Each arm of a small drone is a carbon tube, 22 mm outside and 20 mm inside, gripped by two 10 mm wide clamps centred 7 and 51 mm from its inner end. The part wanted keeps the thin tube from being crushed there. A hard landing presses 380 N into the inner clamp and 460 N into the outer. A 3 mm dowel, 7 mm from the tube's end, enters through one wall and must be held firmly, since it fixes the arm's angle. Motor leads run through the middle and need a 12 mm free way. Nothing may stand out beyond the tube's outside. Make 160 a year, for use near the sea.

Support is needed under both clamps, so the plug reaches 58 mm into the tube, 2 mm past the outer clamp's far edge. It is a plain round part with a bore, turned from aluminium bar.

The body is turned to 19.95 mm for a 20 mm tube, which leaves 0.025 mm a side for adhesive. So thin a film can't be trusted to keep bare aluminium and carbon apart in salt air: the plug may touch the bore on one side, and its flange bears on the tube's cut end. The plug is therefore anodised, 15 µm thick, after drilling and before it is bonded, and adhesive goes under the flange too. Anodising adds about half its thickness to each surface, so the body grows to about 19.965 mm and still goes in, with 0.0175 mm a side left for adhesive. The dowel's hole closes from 3.05 to about 3.035 mm, which still takes the dowel. A 16 mm bore passes the leads and leaves a wall of 2 mm, twice the tube's own. A flange 1.5 mm thick stops the plug at the tube's end, and at 21.6 mm across it stays inside the tube's outline.

The dowel's hole is 3.05 mm, for bonding, and goes through one wall only. I drill it in a jig, because its distance from the flange sets where the arm sits.

The part in build123d (millimetres):

```python
"""Root plug."""

from build123d import *

BOND = 0.05  # play of a bonded seat
MOTOR_R = 325
CLAMP_AT = (64, 108)  # along the arm
ARM_PIN_D = 3
TUBE_D, TUBE_BORE, TUBE_L, TUBE_END = 22, 20, 280, 12  # the tube ends 12 beyond the motor axis
PLUG_D = TUBE_BORE - BOND  # as turned; anodising, 15 µm thick, adds about 0.015
PLUG_BORE = 16
ROOT_PLUG_L = 58
ROOT_PLUG = [(PLUG_BORE / 2, -1.5, 0.5), (10.8, -1.5), (10.8, 0), (PLUG_D / 2, 0), (PLUG_D / 2, ROOT_PLUG_L, 0.5), (PLUG_BORE / 2, ROOT_PLUG_L, 0.5)]
ROOT_PIN_X = CLAMP_AT[0] - MOTOR_R
ROOT_PIN_Z = ROOT_PIN_X - TUBE_END + TUBE_L
CUT = Mode.SUBTRACT


def chamfered(profile):
    """The corners of a profile, with each chamfer as two points."""
    points = []
    for before, here, after in zip([profile[-1], *profile], profile, [*profile[1:], profile[0]]):
        corner = Vector(*here[:2])
        ends = [corner + (Vector(*p[:2]) - corner).normalized() * here[2] for p in (before, after)] if len(here) > 2 else [corner]
        points += [(p.X, p.Y) for p in ends]
    return points


def half_section(profile):
    """The sketch that is revolved about z."""
    with BuildSketch(Plane.XZ) as sketch:
        Polygon(*chamfered(profile), align=None)
    return sketch.sketch


def circles(places, d, plane=Plane.XY):
    with BuildSketch(plane) as sketch:
        with Locations(*places):
            Circle(d / 2)
    return sketch.sketch


def pin_holes(heights, side=1):
    """The seats of the arm's dowels in a piece that lies along z."""
    return circles([(0, z) for z in heights], ARM_PIN_D + BOND, Plane.YZ.offset(side * TUBE_D / 2))


with BuildPart() as plug:
    revolve(half_section(ROOT_PLUG), Axis.Z)
    extrude(pin_holes([ROOT_PIN_Z]), -TUBE_D / 2, mode=CUT)

result = plug.part
```
